- Needed: 900 a year, six per underwater vehicle.
- Job: separates a thruster's dry motor from the sea while magnets drive the propeller through it, and carries the propeller.
- Datum: front face of the motor mount, z towards the propeller.
- Mount: 46 mm across; bore 30 mm, 8 mm deep; three M3 threads on a 19.5 mm radius.
- Dry side: magnet ring 21.8 mm across, z 20 to 38; its ball bearing, 12 × 24 × 6, at z −7 to −1.
- Wet side: magnet ring with 26 mm bore, z 20 to 38; ball bearing 30 × 37 × 4 at z 15 to 19, which must take no thrust.
- Ahead of the magnets the propeller's bush runs on a ceramic sleeve, 5 × 8 × 11.3, between two 1.2 mm washers.
- An inlet guard with a 32 mm bore lies at z 4 to 12 and shares the mount's screws.
- Load: 3.07 MPa outside, 59 N of thrust, 3,200 rpm. Sea water and grit.

The two magnet rings leave 2.1 mm between them, and the wall must share that with a running gap on each side. I make it 1.2 mm, with 0.4 mm inside and 0.5 mm outside. The sea then stresses it to 3.07 × 12.5 / 1.2 = 32 MPa.

Titanium grade 2 is non-magnetic and does not corrode. It also conducts far worse than aluminium, so the turning magnets heat it less.

The outside is turned while the bar is solid, and then the cup is bored, so the long outside is cut while it is still stiff. The closed end is 3.5 mm thick and grows into a 5 mm axle for sleeve and washers, with a clip groove near its tip.

The wet ball bearing sits on a 30 mm step with 0.3 mm to its shoulder. The washers meet first and take the thrust. A 4 mm flange takes the three screws, and an O-ring on the 30 mm spigot seals the mount.

The model, in build123d:

```python
"""Barrier cup. Keeps the motor dry between the two magnet rings, and carries the propeller's axle. The ball bearing floats on its step, so that the thrust goes by the washers. The mount's front face, from which the brief measures, lies at z = -56 here; z runs the same way."""

import math
from build123d import *

CLEARANCE = {2: 2.4, 3: 3.4, 4: 4.5, 5: 5.5, 6: 6.6}
GROOVE = {1.5: (1.15, 2), 2: (1.55, 2.7), 2.5: (1.95, 3.3), 3: (2.35, 4)}  # O-ring cord: depth and width, for 22% squeeze
PLAY = 0.02  # off the radius of a sealed spigot, H8/f7
DUCT_L = 44
GUARD_T = 8
INLET = DUCT_L + GUARD_T
MOUNT_R = 23
MOUNT_FRONT = -56
CUP_R, CUP_BORE_R, CUP_SEAT_R, CUP_TOP, CUP_SCREW_R, AXLE_D = 12.5, 11.3, 15, -13, 19.5, 5
CUP_SCREW_ANGLES = (30, 150, 270)
HUB_Z = -41
HUB_BEARING_BORE = 30
HUB_BEARING_W = 4
AXLE_WASHER_T = 1.2


def sin(degrees):
    return math.sin(math.radians(degrees))


def cos(degrees):
    return math.cos(math.radians(degrees))


def tan(degrees):
    return math.tan(math.radians(degrees))


def polar(radius, angle):
    return radius * cos(angle), radius * sin(angle)


def corners(points):
    """A closed chain through points (u, v) or (u, v, r): r > 0 rounds that corner, r < 0 chamfers it. Gives (entry, middle of the arc or None, exit) for each."""
    chain = []
    for before, here, after in zip(points[-1:] + points[:-1], points, points[1:] + points[:1]):
        corner, r = Vector(*here[:2]), here[2] if len(here) > 2 else 0
        back, on = (Vector(*before[:2]) - corner).normalized(), (Vector(*after[:2]) - corner).normalized()
        half = back.get_angle(on) / 2
        run = r / tan(half) if r > 0 else -r
        middle = corner + (back + on).normalized() * (r / sin(half) - r) if r > 0 else None
        chain.append((corner + back * run, middle, corner + on * run))
    return chain


def outline(points, plane=Plane.XY):
    """The face inside corners(points), on a plane."""
    clockwise = sum(p[0] * q[1] - p[1] * q[0] for p, q in zip(points, points[1:] + points[:1])) < 0
    chain, edges = corners(points[::-1] if clockwise else points), []
    for (start, middle, end), (following, _, _) in zip(chain, chain[1:] + chain[:1]):
        if middle is not None:
            edges.append(Edge.make_three_point_arc(start, middle, end))
        elif (end - start).length > 1e-6:
            edges.append(Edge.make_line(start, end))
        if (following - end).length > 1e-6:
            edges.append(Edge.make_line(end, following))
    return plane * Face(Wire(edges))


def half_section(points):
    """The half section (radius, z) of a round piece."""
    return outline(points, Plane.XZ)


def groove(radius, z, cord, way=1):
    """The four corners of an O-ring groove that begins at z, in a profile that runs along way."""
    depth, width = GROOVE[cord]
    return [(radius, z), (radius - depth, z), (radius - depth, z + width), (radius, z + width)][::way]


DOWN = (Align.CENTER, Align.CENTER, Align.MAX)


def bore(d, depth):
    """A plain hole down from each current place."""
    Cylinder(d / 2, depth, align=DOWN, mode=Mode.SUBTRACT)


BUSH_L = 10
BUSH_FLANGE_T = 1
END_PLAY = 0.3
AXLE_SLEEVE_L = BUSH_FLANGE_T + BUSH_L + END_PLAY
CUP_RING_Z, CUP_BEARING_Z, CLIP_Z = MOUNT_FRONT - 4.5, MOUNT_FRONT - 7, CUP_TOP + 2 * AXLE_WASHER_T + AXLE_SLEEVE_L
CUP = [(12, CUP_BEARING_Z, -0.3), (CUP_SEAT_R - PLAY, CUP_BEARING_Z, -0.5), *groove(CUP_SEAT_R - PLAY, CUP_RING_Z, 1.5), (CUP_SEAT_R - PLAY, MOUNT_FRONT), (MOUNT_R, MOUNT_FRONT, -0.3), (MOUNT_R, -INLET, -0.3),
       (CUP_R + 3.4, -INLET), (CUP_R + 3.4, HUB_Z - END_PLAY, -0.3), (HUB_BEARING_BORE / 2 - 0.01, HUB_Z - END_PLAY), (HUB_BEARING_BORE / 2 - 0.01, HUB_Z + HUB_BEARING_W + END_PLAY, -0.3), (CUP_R, HUB_Z + HUB_BEARING_W + END_PLAY),
       (CUP_R, CUP_TOP, 1), (AXLE_D / 2 - 0.03, CUP_TOP), (AXLE_D / 2 - 0.03, CLIP_Z), (2, CLIP_Z), (2, CLIP_Z + 0.75), (AXLE_D / 2 - 0.03, CLIP_Z + 0.75),
       (AXLE_D / 2 - 0.03, CLIP_Z + 3, -0.4), (0, CLIP_Z + 3), (0, CUP_TOP - 3.5), (CUP_BORE_R, CUP_TOP - 3.5, 0.5), (CUP_BORE_R, CUP_BEARING_Z + 6.5), (12, CUP_BEARING_Z + 6.5)]

with BuildPart() as cup:
    revolve(half_section(CUP), Axis.Z)
    with Locations(*((*polar(CUP_SCREW_R, a), -INLET) for a in CUP_SCREW_ANGLES)):
        bore(CLEARANCE[3], 4)

result = cup.part
```
